Under the base of a telephone, two flat contact springs must be held at a set distance from an insulating plate.

- Datum: the plate's underside. Each spring's upper face lies 8 mm below it.
- Springs: 0.5 mm thick, with tails 7 mm wide and 15 mm long, side by side on centres 9 mm apart.
- Each spring is held by two M3 screws, 7.5 mm apart along its length, which go on into threads in the plate.
- The springs belong to separate circuits, one of which can carry 100 V, and must stay insulated from each other.
- They must not swing sideways, since each has to meet a small silver point at its far end with about 0.4 N.
- The base's cover is 17 mm below the plate. The air may be damp.
- One per telephone, 800 a year.

One insulating block can hold both springs at the same height and keep them apart. I choose phenolic laminate: it saws and drills from stock sheet, needs no mould at this volume, and stays firm under screws.

The block is 15 x 20 mm and 9 mm high. Two open grooves, 1 mm deep, run along its lower face, so the springs seat 8 mm below the plate. Each groove is 7.15 mm wide for a 7 mm tail. That guides the spring along its whole 15 mm, so the screws can have ordinary clearance and only clamp. The rib left between the grooves is 1.85 mm wide and stands between the two circuits.

Four 3.1 mm holes go straight through. The screws hold the springs, the block and the plate together at once, so the block needs no fixing of its own.

CAD program (CadQuery, mm):

```python
"""Contact block."""

import cadquery as cq

close_m3 = 3.1
contact_y = 4.5
contact_tail_w = 7
block_size, block_x, groove = (15, 20, 9), -43.5, (contact_tail_w + 0.15, 1)  # the grooves pilot the contact springs
contact_screws = [block_x - 3.75, block_x + 3.75]
block_screws = [(x, y) for x in contact_screws for y in (-contact_y, contact_y)]

grooves = (
    cq.Workplane("XY", origin=(0, 0, -block_size[2]))
    .rarray(1, 2 * contact_y, 1, 2)
    .rect(block_size[0], groove[0])
    .extrude(groove[1])
)

block = (
    cq.Workplane("XY", origin=(0, 0, -block_size[2]))
    .box(*block_size, centered=(True, True, False))
    .cut(grooves)
    .faces(">Z")
    .workplane(origin=(0, 0, 0))
    .pushPoints([(x - block_x, y) for x, y in block_screws])
    .hole(close_m3)
)

result = block
```
